Join a small outrunner motor to the end of a 9 mm tube on a quadcopter. The datum is where the motor's upright axis meets the tube's axis. The motor's fixed base, 17.5 mm across, sits at z 2 with four M2 threads on a 12 mm circle, at 45° to the tube; its shaft end reaches down to z 0.9, and its bell spins from z 6.2 up. Below, against z 0.6, goes a lamp board 17.2 mm across, whose two solder joints need room above it at x 5.2, y -0.1 and 1.4, with x running out along the tube. Then comes a lens cover 20.5 mm across whose lowest point is at z -8.5; its tail straddles the tube's socket with a notch 11.3 mm wide from x 9.6 outward. The motor's screws hold both. The tube ends 11 mm out, and a 1.7 x 14 mm screw passes upright through it at 19.5 mm. Five thin wires must reach the tube unseen. During assembly the finished arm stands level on a bench. Loads are 1.5 N upward and 15 mN m about the motor's axis, on 200,000 pieces a year.

The loads are small; the work lies in locating motor, lamp and tube in one light piece. I mould it in PA6-GF30, parted in the plane of the tube's axis, with one side core for everything along the tube.

The motor sits in a cup with an 18 mm bore, 0.25 mm clear all round, that ends at z 6, just under the spinning bell. Its floor is 1.4 mm thick, with a 5 mm hole for the shaft end. A recess underneath centres the lamp board.

The tube's socket is bored 9.15 mm, so the tube slides in by hand. A 1 mm slit, 7 mm long on both sides of the mouth, lets the upright screw close the socket on the tube. A 7.6 mm passage leads the wires from cup to tube.

The screw's lug reaches down to z -8.5, level with the lens, so the arm stands level on the bench. Small pockets core out the thick flanks.

CAD program (CadQuery, mm):

```python
"""Motor mount."""

import math
import cadquery as cq

DRAFT = 1
PLAY = 0.1
SLIP = 0.15  # a tube in a moulded seat
END_PLAY = 0.25  # under a tube's end, so that its cross screw places it
LEAD_IN = 0.3
SCREW_PILOT = 1.35
SCREW_CLEAR = 1.9
BOSS_D = 4
M2_CLEAR = 2.2
ARM_D = 9
ARM_END = 11
LAMP_PAD_X = 5.2
LAMP_PADS_Y = (-1.4, 0.1)  # seen from below, so y changes sign in the mount
SOLDER_RELIEF = (3.3, 1.8)
CUP_D, CUP_BORE, CUP_H = 20.5, 18.2, 6
CUP_FLOOR = (0.6, 2)
SLEEVE_HALF, SLEEVE_EDGE, SLEEVE_START, SLEEVE_END, FLARE_END = 5.5, 3.2, 9.8, 22.5, 18
SLIT_WIDTH, SLIT_LENGTH, MOUNT_SCREW_AT, MOUNT_LUG_Z = 1, 7, 19.5, -8.5
WIRE_WAY_D = 7.6
FLARE_POCKET, FLARE_POCKET_D, FLARE_POCKET_H = (9, 6.3), 1.6, 3.4
MOTOR_HOLE_CIRCLE = 12
BEARING_D = 5


def slope(angle):
    return math.tan(math.radians(angle))


def post(d, z0, z1, angle=DRAFT, at=(0, 0)):
    """A drafted boss or core pin from its root at z0 to its tip at z1, where it is d across."""
    way = math.copysign(1, z1 - z0)
    height = abs(z1 - z0)
    return cq.Solid.makeCone(d / 2 + height * slope(angle), d / 2, height, cq.Vector(*at, z0), cq.Vector(0, 0, way))


def rod(d, start, end):
    run = cq.Vector(end) - cq.Vector(start)
    return cq.Solid.makeCylinder(d / 2, run.Length, cq.Vector(start), run)


def mouth(d, at, inward):
    """The lead-in of a bore."""
    start = cq.Vector(at) - cq.Vector(inward) * LEAD_IN
    return cq.Solid.makeCone(d / 2 + 2 * LEAD_IN, d / 2 - LEAD_IN, 3 * LEAD_IN, start, cq.Vector(inward))


def flare_start(radius):
    """Where the flank of the mount and of the lens cover leaves the cup, as a tangent."""
    angle = math.atan2(SLEEVE_HALF, FLARE_END) + math.acos(CUP_D / 2 / math.hypot(FLARE_END, SLEEVE_HALF))
    return radius * math.cos(angle), radius * math.sin(angle)


def mount_core():
    """The tube's bore with its slit, and the way for the wires behind it."""
    return (
        cq.Workplane("XZ")
        .center(SLEEVE_END, 0)
        .slot2D(2 * SLIT_LENGTH, SLIT_WIDTH)
        .extrude(SLEEVE_HALF + 2, both=True)
        .union(rod(ARM_D + SLIP, (ARM_END - END_PLAY, 0, 0), (SLEEVE_END + 1, 0, 0)))
        .union(mouth(ARM_D + SLIP, (SLEEVE_END, 0, 0), (-1, 0, 0)))
        .union(rod(WIRE_WAY_D, (CUP_BORE / 2 - 1.4, 0, 0), (ARM_END, 0, 0)))
    )


def mount_pockets():
    """The flare is cored out from below on both sides."""
    return [post(FLARE_POCKET_D, -1, FLARE_POCKET_H, at=(FLARE_POCKET[0], side * FLARE_POCKET[1])) for side in (1, -1)]


x, y = flare_start(CUP_D / 2 - 0.3)
turn = math.atan2(y - SLEEVE_HALF, FLARE_END - x)
trim = 8 * math.tan(turn / 2)  # from the corner to the ends of its 8 mm fillet
bend_x, bend_y = FLARE_END - trim * math.cos(turn), SLEEVE_HALF + trim * math.sin(turn)
flare = (
    cq.Workplane("XY")
    .moveTo(x, -y)
    .lineTo(bend_x, -bend_y)
    .tangentArcPoint((FLARE_END + trim, -SLEEVE_HALF), relative=False)
    .lineTo(SLEEVE_END, -SLEEVE_HALF)
    .lineTo(SLEEVE_END, SLEEVE_HALF)
    .lineTo(FLARE_END + trim, SLEEVE_HALF)
    .tangentArcPoint((bend_x, bend_y), relative=False)
    .lineTo(x, y)
    .close()
    .extrude(SLEEVE_HALF, taper=DRAFT)
    .faces(">Z")
    .edges()
    .filter(lambda e: abs(e.Center().y) > 1)
    .fillet(SLEEVE_EDGE)
)
keel = (
    cq.Workplane("XY")
    .center((SLEEVE_START + SLEEVE_END) / 2, 0)
    .rect(SLEEVE_END - SLEEVE_START, 2 * SLEEVE_HALF)
    .extrude(SLEEVE_HALF, taper=DRAFT)
    .faces(">Z")
    .edges()
    .filter(lambda e: abs(e.Center().y) > 1)
    .fillet(SLEEVE_EDGE)
    .mirror("XY")
)
screw = (MOUNT_SCREW_AT, 0)
lug = cq.Workplane(obj=post(BOSS_D + 0.4, 0, MOUNT_LUG_Z, at=screw)).faces("<Z").edges().fillet(0.8)

mount = (
    flare.union(keel)
    .union(post(CUP_D - 2 * CUP_H * slope(DRAFT), 0, CUP_H))
    .union(post(BOSS_D + 0.4, 0, SLEEVE_HALF + PLAY, at=screw))
    .union(lug)
    .cut(rod(SCREW_CLEAR, (*screw, 0), (*screw, CUP_H + 1)))
    .cut(rod(SCREW_PILOT, (*screw, 0), (*screw, MOUNT_LUG_Z)))
    .cut(post(CUP_BORE - 0.2, CUP_H, CUP_FLOOR[1]))
    .cut(post(CUP_BORE - 0.6, 0, CUP_FLOOR[0], 10))
    .cut(mount_core())
)
for pocket in mount_pockets():
    mount = mount.cut(pocket)

floor_holes = (
    cq.Workplane("XY")
    .circle(BEARING_D / 2)
    .polarArray(MOTOR_HOLE_CIRCLE / 2, 45, 360, 4)
    .circle(M2_CLEAR / 2)
    .pushPoints([(LAMP_PAD_X, -sum(LAMP_PADS_Y) / 2)])
    .slot2D(*SOLDER_RELIEF, 90)
    .extrude(CUP_FLOOR[1])
)

result = mount.cut(floor_holes)
```
